A servo body is to be bolted to the frame or the previous link of a robot by one bracket. Datum: the middle of the body's screw patterns; x points to the frame.

- The body is 20 wide, 40.5 between top and bottom faces, and ends at x 10.
- Top pilot holes: (0, ±7) and (7, 0). Bottom: (±7.5, ±7.5). All suit 2 × 6 tapping screws and are at least 4.6 deep.
- Frame: four M3 screws on a 10 mm square, centred on the body's height, at most 20 mm from the datum.
- At x −20 a 20 mm disc turns 2.6 mm off the bottom face; its screw ends come within 1.8 mm of that face, up to 8.5 mm from the disc's axis.
- Torque about the disc's axis: 1.67 N m.
- Light weight matters. 60,000 a year.

A channel that clasps the body top and bottom reaches both screw patterns with one piece. At this volume a progressive die pays: it pierces, trims, bends and cuts off 5052 sheet, which takes a 2 mm inside radius.

The sheet is 2 mm, so a 6 mm screw bites 4 mm into holes at least 4.6 deep. The seven screws share the torque at about 1670 / (4 × 10.6 + 3 × 7) = 26 N each.

The web's outer face is at x 17. Its inner face is 5 mm off the body, which keeps the bend radii clear of the body's edges and leaves room for an M3 nut. The web has four 3.2 holes on the square and a 6 mm hole in the middle.

The bottom leg is square and ends at x −9.8, just outside the turning disc and its screw ends. The top leg is rounded to 10 mm. Both legs have an 8 mm hole at the datum.

The model, in CadQuery:

```python
"""Fixed bracket, on the brief's datum, with z = 0 at the middle of the body's height.

MOUNT_X, BOTTOM_MOUNTS, TOP_MOUNTS and FIXED_LEG_END_X are measured from the disc's axis, with x pointing away from the frame.
FIXED_REACH is the distance from that axis to the web's outer face.
"""

import cadquery as cq

CASE_H = 40.5
MOUNT_X = -20  # middle of both mounting patterns
MOUNT_SQUARE, HOLE_CIRCLE = 15, 14
BOTTOM_MOUNTS = [(MOUNT_X + i * MOUNT_SQUARE / 2, j * MOUNT_SQUARE / 2) for i in (-1, 1) for j in (-1, 1)]
TOP_MOUNTS = [(MOUNT_X, -HOLE_CIRCLE / 2), (MOUNT_X - HOLE_CIRCLE / 2, 0), (MOUNT_X, HOLE_CIRCLE / 2)]
SHEET_T, BRACKET_W = 2, 20
BEND_R = 2  # the least that the sheet bears
FIXED_REACH = 37
LEG_HOLE_D, WEB_HOLE_D, SMALL_HOLE_D, MOUNT_HOLE_D = 8, 6, 3.2, 2.4
WEB_PITCH = 10
FIXED_LEG_END_X, FIXED_LEG_CORNER_R = -10.2, 1.5


def discs(d, z, places):
    return cq.Workplane("XY", origin=(0, 0, z)).pushPoints(places).circle(d / 2).extrude(SHEET_T)


def channel(outside, reach):
    """A U of sheet about z = 0: its web's outer face is at x = reach, and its legs run back past the origin."""
    outer, inner = [
        cq.Workplane("XY")
        .box(2 * reach, BRACKET_W, outside - 2 * inset)
        .edges("|Y and >X")
        .fillet(BEND_R + SHEET_T - inset)
        .translate((-inset, 0, 0))
        for inset in (0, SHEET_T)
    ]
    return outer.cut(inner)


def round_leg(reach, height):
    r = BRACKET_W / 2
    return (
        cq.Workplane("XY")
        .moveTo(reach, -r)
        .lineTo(reach, r)
        .lineTo(0, r)
        .threePointArc((-r, 0), (0, -r))
        .close()
        .extrude(height)
    )


def web_holes(reach):
    web = cq.Workplane("YZ", origin=(reach - SHEET_T, 0, 0))
    small = web.rarray(WEB_PITCH, WEB_PITCH, 2, 2).circle(SMALL_HOLE_D / 2).extrude(SHEET_T)
    return web.circle(WEB_HOLE_D / 2).extrude(SHEET_T).union(small)


FIXED_OUTSIDE = CASE_H + 2 * SHEET_T
FIXED_WEB_X = FIXED_REACH + MOUNT_X
FIXED_LEG_OVER = FIXED_LEG_END_X - MOUNT_X
FIXED_TOP_HOLES = [(MOUNT_X - x, y) for x, y in TOP_MOUNTS]
FIXED_BOTTOM_HOLES = [(MOUNT_X - x, y) for x, y in BOTTOM_MOUNTS]

half = FIXED_OUTSIDE / 2
square_leg = (
    cq.Workplane("XY", origin=(-FIXED_LEG_OVER, 0, -half))
    .box(FIXED_LEG_OVER + FIXED_WEB_X, BRACKET_W, half, centered=(False, True, False))
    .edges("|Z and <X")
    .fillet(FIXED_LEG_CORNER_R)
)
outline = round_leg(FIXED_WEB_X, half).union(square_leg)

result = (
    channel(FIXED_OUTSIDE, FIXED_WEB_X)
    .intersect(outline)
    .cut(cq.Workplane("XY").circle(LEG_HOLE_D / 2).extrude(half, both=True))
    .cut(discs(MOUNT_HOLE_D, CASE_H / 2, FIXED_TOP_HOLES))
    .cut(discs(MOUNT_HOLE_D, -half, FIXED_BOTTOM_HOLES))
    .cut(web_holes(FIXED_WEB_X))
)
```
